We need the plate at the heart of a small quadcopter; arms, legs and camera tray all bolt to it. Measure from its centre, x sideways and y fore and aft.

- Four arms lie on top along the diagonals. Each has M3 clearance holes 49.5 and 66.5 mm out, 10 mm either side of its centreline, and reamed 3.03 mm holes on the centreline at 48.5 and 69.5 mm for locating it.
- Two leg sockets sit underneath, centred at x = ±44. Their M3 screws are at x = ±30.75 and ±57.25, y = ±14, and must come out from below on a finished machine.
- Tray posts: M3 at (±21, ±27).
- Circuit boards on top: M3 on a 30.5 mm square.
- A camera lead passes down the middle.

A hard landing puts 6.4 N m into one socket. An arm lifts 13.8 N at 225 mm. Outdoor use; 1,000 a year.

The plate carries bare circuit boards as well as load, so I want a light sheet that insulates: phenolic laminate, 2.5 mm thick, drilled, reamed and routed.

The outline is a 125 mm square with 20 mm cut off each corner. That leaves 7.7 mm of plate beyond the centres of the outer arm screws and backs the sockets.

The landing moment decides the thickness. Across the inner row of socket holes 117 mm of width remains, so 6,400 / (117 × 2.5² / 6) = 53 MPa if the plate takes it alone. The laminate breaks at roughly 100 MPa, and the clamped arms help. That is an average, and the peaks beside the screws are to be tested.

Holes for 3 mm dowels are reamed to 2.97 mm. The pins press in here and slip into the arms, which locates each arm before any screw is tight. The socket holes are 4.2 mm, for press nuts put in from above; the screws then enter from below. Other screws get 3.2 mm holes, and the lead a 12 mm one.

CAD program (CadQuery, mm):

```python
"""Lower plate. Carries the arms, the leg sockets, the tray and the builder's board stack."""

import math

import cadquery as cq

M3_HOLE = 3.2
ARM_ANGLE = 45
POST_U, BOLT_U, BOLT_V = 49.5, 66.5, 10
DOWEL_US = (48.5, 69.5)
DOWEL_PRESS_HOLE = 2.97
PLATE_T, PLATE_W, PLATE_CUT, CORNER_R = 2.5, 125, 20, 1
STACK_PITCH = 30.5  # the standard M3 square of flight controllers and speed controllers
LEAD_HOLE = 12  # for leads to the tray
TRAY_PITCH_X, TRAY_PITCH_Y = 42, 54
LEG_X = 44
FLANGE_PITCH_X, FLANGE_PITCH_Y = 26.5, 28
PRESS_HOLE = 4.2
QUARTERS = [(1, -1), (1, 1), (-1, 1), (-1, -1)]  # front right, rear right, rear left, front left


def on_arms(u, v):
    """Where a point of the arm lies in the frame, for each of the four arms."""
    c, s = math.cos(math.radians(ARM_ANGLE)), math.sin(math.radians(ARM_ANGLE))
    x, y = u * c + v * s, u * s - v * c
    return [(sx * x, sy * y) for sx, sy in QUARTERS]


def square(pitch_x, pitch_y, x=0):
    return [(x + sx * pitch_x / 2, sy * pitch_y / 2) for sx, sy in QUARTERS]


POST_HOLES = on_arms(POST_U, BOLT_V) + on_arms(POST_U, -BOLT_V)
BOLT_HOLES = on_arms(BOLT_U, BOLT_V) + on_arms(BOLT_U, -BOLT_V)
DOWEL_HOLES = [point for u in DOWEL_US for point in on_arms(u, 0)]
TRAY_HOLES = square(TRAY_PITCH_X, TRAY_PITCH_Y)
FLANGE_HOLES = [(side * x, y) for side in (1, -1) for x, y in square(FLANGE_PITCH_X, FLANGE_PITCH_Y, LEG_X)]


def octagon(width, cut, thickness):
    """A square plate with its corners cut off."""
    return (
        cq.Workplane("XY")
        .rect(width, width)
        .extrude(thickness)
        .edges("|Z")
        .chamfer(cut)
        .edges("|Z")
        .fillet(CORNER_R)
    )


result = (
    octagon(PLATE_W, PLATE_CUT, PLATE_T)
    .faces(">Z")
    .workplane(origin=(0, 0, PLATE_T))
    .pushPoints(POST_HOLES + BOLT_HOLES + TRAY_HOLES + square(STACK_PITCH, STACK_PITCH))
    .hole(M3_HOLE)
    .pushPoints(DOWEL_HOLES)
    .hole(DOWEL_PRESS_HOLE)
    .pushPoints(FLANGE_HOLES)
    .hole(PRESS_HOLE)
    .pushPoints([(0, 0)])
    .hole(LEAD_HOLE)
)
```
